In a warehouse carrier's lift, this pin joins a crank to the rod that raises the load.

- The crank has a 25 mm H7 hole, 26.5 mm long. At its rear the hole opens into a recess of 28.5 by 3.5 mm, which a flange closes once the crank is mounted.
- On the front, the inner ring of the rod's spherical bearing, 25 mm bore and 20 mm wide, stands against the crank. It must slide on by hand, be held with about 0.3 mm of play, and come off again for service.
- The rod pushes with 13 kN on every stroke, in a direction that swings round the pin. If the lift is driven hard onto its stop, 38 kN can occur.
- The pin must not creep out or turn in the crank.
- No greasing.
- One for each carrier, 500 a year.

A load that swings round a pressed pin slowly walks it out of its hole, so I don't rely on the press fit alone. The pin has a head of 28 by 3 mm that lies in the crank's recess, and the flange shuts it in.

The seat is ground to 25.07 mm, 0.07 over the hole. The journal in front of it is 24.97 mm, so it slips through the hole freely before the seat bites, and the bearing's ring slides on by hand. A circlip groove 20.3 mm beyond the crank holds the ring with the play asked for.

The force acts 10 mm out from the crank. At 13 kN that is 130 N m, or 85 MPa in a 25 mm pin; at 38 kN it is 248 MPa. I turn the pin from 16MnCr5, case-harden it and grind it: a hard skin for the ring to slide over, with a tough core for the rare blow.

The part in build123d (millimetres):

```python
"""Crank pin. Pressed through the crank from behind, up to its head, which is then shut in between crank and flange: the rod's swinging load cannot work it out."""

from build123d import *

LEAD_IN = 0.5
END_PLAY = 0.3
JOURNAL_PLAY = 0.03
CLIP_GROOVE = {20: 19, 25: 23.9}
GROOVE_W = 1.3
ROD_BEARING = (25, 42, 16, 20, 35.5)
CRANK_T = 25
CRANK_PIN_D = ROD_BEARING[0]
CRANK_BOSS = (44, 5)
CRANK_PRESS, CRANK_PIN_LIP, CRANK_RECESS = 0.07, 1.5, (28.5, 3.5)  # the pin is u7 in H7; its head stands out by the lip, and lies in the recess
PIN_HEAD, PIN_LIP, PIN_TIP, PIN_LEAD, ROD_GRIP = 3, 3, GROOVE_W + 2.7, 0.8, ROD_BEARING[3] + END_PLAY
JOURNAL_R = (CRANK_PIN_D - JOURNAL_PLAY) / 2
CRANK_TOP, CRANK_SEAT_R = CRANK_T + CRANK_BOSS[1], (CRANK_PIN_D + CRANK_PRESS) / 2
CRANK_SEAT_L = CRANK_TOP - CRANK_RECESS[1]
CRANK_GRIP = CRANK_SEAT_L + ROD_GRIP


def pin_head(d, lip=PIN_LIP):
    return [(d / 2 + lip, 0), (d / 2 + lip, PIN_HEAD - LEAD_IN), (d / 2 + lip - LEAD_IN, PIN_HEAD)]


d = CRANK_PIN_D
r = JOURNAL_R
grip = CRANK_GRIP
shank = [(JOURNAL_R, -CRANK_SEAT_L), (CRANK_SEAT_R, LEAD_IN - CRANK_SEAT_L), (CRANK_SEAT_R, 0), *pin_head(CRANK_PIN_D, CRANK_PIN_LIP)]

groove, end = CLIP_GROOVE[d] / 2, grip + PIN_TIP
with BuildPart() as part:
    with BuildSketch(Plane.XZ):
        Polygon((0, -end), (r - PIN_LEAD, -end), (r, PIN_LEAD - end), (r, -grip - GROOVE_W), (groove, -grip - GROOVE_W), (groove, -grip), (r, -grip),
                *shank, (0, shank[-1][1]), align=None)
    revolve()

result = part.part
```
